Two of these blades make a spraying drone's propeller that turns counterclockwise, seen from above. Each swings on an upright 10 mm sleeve, 38 mm from the rotor's axis, in a gap of 10.3 mm between 26 mm washers; for transport it must fold by 90° either way past a hub 34.6 mm in diameter. The pair has to lift 91 N at 2,300 rpm and 195 N at 3,400 rpm, with a motor that peaks at 9 N m. The next rotor's axis is 1,100 mm away. Grit, spray and sun wear on it, and 40,000 are needed a year.

Low power asks for a large, slow propeller. The tip runs 457 mm from the rotor's axis, which leaves just over 180 mm to the next rotor's tips. A pitch of 406 mm sets the blade at 25° where full twist begins and 8° at the tip. The chord reaches 88 mm, which is 80 mm seen from above, and the thickness falls from 6.1 to 1.8 mm.

Spin loads the root most: 0.12 kg at 0.21 m and 356 rad/s pulls with 3.2 kN. The eye is 37 mm across and 10 mm thick, cored to a web between hub and rim so that it cools evenly. Its net section of about 210 mm² sees 15 MPa. It also passes the hub with 2 mm to spare when folded. The rim runs on as two ribs into a flat neck, and the twist starts beyond that.

Such a shape at 40,000 a year is moulded, in nylon with 30% glass. Fatigue in the neck has to be tested.

CAD program (CadQuery, mm):

```python
"""Blade CCW. The origin is the middle of the sleeve's hole, halfway up the eye; the rotor's axis stands at x = -38, and z points up."""

import cadquery as cq
from math import acos, atan2, cos, hypot, pi, radians, sin, tan

CORE_DRAFT, MOULD_DRAFT = 2, 1
BLADE_PIVOT = 38
BLADE_EYE_R = 18.5
BLADE_ROOT_T = 10
BLADE_PITCH, BLADE_CAMBER = 406, 0.02  # 36 x 16 inch: with its twist under load, 91 N at 2,300 rpm and 195 N at 3,400
BLADE_ROWS = [(24, 15, -15, 6.1, 0), (42, 20, -24, 6.1, 0), (70, 26, -39, 6.1, 0.55), (100, 32, -48, 5.8, 1), (160, 32, -47, 5.2, 1),
              (260, 27, -37, 4, 1), (356, 17, -27, 2.7, 1), (401, 10, -22, 2.1, 1), (419, -4, -19, 1.8, 1)]


def around(eye_r, x, y, r):
    """An outline that is drawn tight round the eye and two circles of radius r at (x, -y) and (x, y)."""
    a = atan2(-y, x) - acos((eye_r - r) / hypot(x, y))
    c, s = cos(a), sin(a)
    return (
        cq.Workplane("XY")
        .moveTo(eye_r * c, eye_r * s)
        .lineTo(x + r * c, -y + r * s)
        .threePointArc((x + r * cos(a / 2), -y + r * sin(a / 2)), (x + r, -y))
        .lineTo(x + r, y)
        .threePointArc((x + r * cos(a / 2), y - r * sin(a / 2)), (x + r * c, y - r * s))
        .lineTo(eye_r * c, -eye_r * s)
        .threePointArc((-eye_r, 0), (eye_r * c, eye_r * s))
        .close()
    )


def smooth(rows, count):
    """Rows at even steps, on curves that pass through the given ones without overshooting."""
    steps = [hypot(b[0] - a[0], max(abs(v - u) for u, v in zip(a[1:], b[1:]))) for a, b in zip(rows, rows[1:])]
    rates = [[(v - u) / h for u, v in zip(a, b)] for a, b, h in zip(rows, rows[1:], steps)]
    slopes = [rates[0], *([2 * p * q / (p + q) if p * q > 0 else 0 for p, q in zip(a, b)] for a, b in zip(rates, rates[1:])), rates[-1]]
    out = []
    for i in range(count):
        s, k = i * sum(steps) / (count - 1), 0
        while k < len(steps) - 1 and s > steps[k]:
            s, k = s - steps[k], k + 1
        t, h = s / steps[k], steps[k]
        out.append([(1 + 2 * t) * (1 - t) ** 2 * a + t * (1 - t) ** 2 * h * p + t * t * (3 - 2 * t) * b + t * t * (t - 1) * h * q
                    for a, b, p, q in zip(rows[k], rows[k + 1], slopes[k], slopes[k + 1])])
    return out


def blade_stations():
    """For each section: x, and from the trailing to the leading edge (y, height of the middle line, half thickness)."""
    stations = []
    for x, lead, trail, thick, share in smooth(BLADE_ROWS, 22):
        slope, points = share * BLADE_PITCH / (2 * pi * (x + BLADE_PIVOT)), []
        for u in (1, 0.8, 0.6, 0.4, 0.25, 0.12, 0.04, 0):
            y = lead + (trail - lead) * u
            points.append((y, y * slope + share * 4 * BLADE_CAMBER * (lead - trail) * u * (1 - u), 0.5 + (thick / 2 - 0.5) * 2.6 * u ** 0.5 * (1 - u)))
        stations.append((x, points))
    return stations


def section(x, points):
    """The blade's closed outline at x."""
    upper, lower = [[(y, z + side * half) for y, z, half in points] for side in (1, -1)]
    return (
        cq.Workplane("YZ", origin=(x, 0, 0))
        .spline(upper)
        .lineTo(*lower[-1])
        .spline(lower[-2::-1], includeCurrent=True)
        .close()
        .val()
    )


def blade_root():
    """The eye is cored to a web between its hub and its rim, and the rim runs out along the neck as two ribs."""
    half, web, rib = BLADE_ROOT_T / 2, 2.7, 3.7
    hub_r, bore_r = 10.3 / 2 + rib, 10.3 / 2

    core = (
        around(BLADE_EYE_R - rib, 38, 8.5, 3)
        .extrude(half - web, taper=CORE_DRAFT)
        .mirror("XY")
        .translate((0, 0, half))
    )
    slope = (
        cq.Workplane("XZ")
        .polyline([(10, half), (26, web + 0.1), (36, web + 0.1), (36, half)])
        .close()
        .extrude(20, both=True)
    )
    hub = cq.Solid.makeCone(hub_r, hub_r - half * tan(radians(MOULD_DRAFT)), half)
    bore = cq.Solid.makeCone(bore_r - half * tan(radians(0.8)), bore_r, half)

    # Where the melt comes in
    gate_stub = cq.Workplane("XY", origin=(-BLADE_EYE_R - 0.1, 0, 0)).box(1.2, 3.6, 3.4, centered=(False, True, True))

    return (
        around(BLADE_EYE_R, 32, 13, 3)
        .extrude(half, taper=CORE_DRAFT)
        .cut(core)
        .cut(slope)
        .union(hub)
        .cut(bore)
        .mirror("XY", union=True)
        .union(gate_stub)
    )


stations = blade_stations()
blade = cq.Workplane("XY")
for run_of_stations in (stations[:2], stations[1:5], stations[4:]):  # the flat neck, the twist into full pitch, the working blade
    blade = blade.union(cq.Solid.makeLoft([section(x, points) for x, points in run_of_stations]))

result = blade.union(blade_root())
```
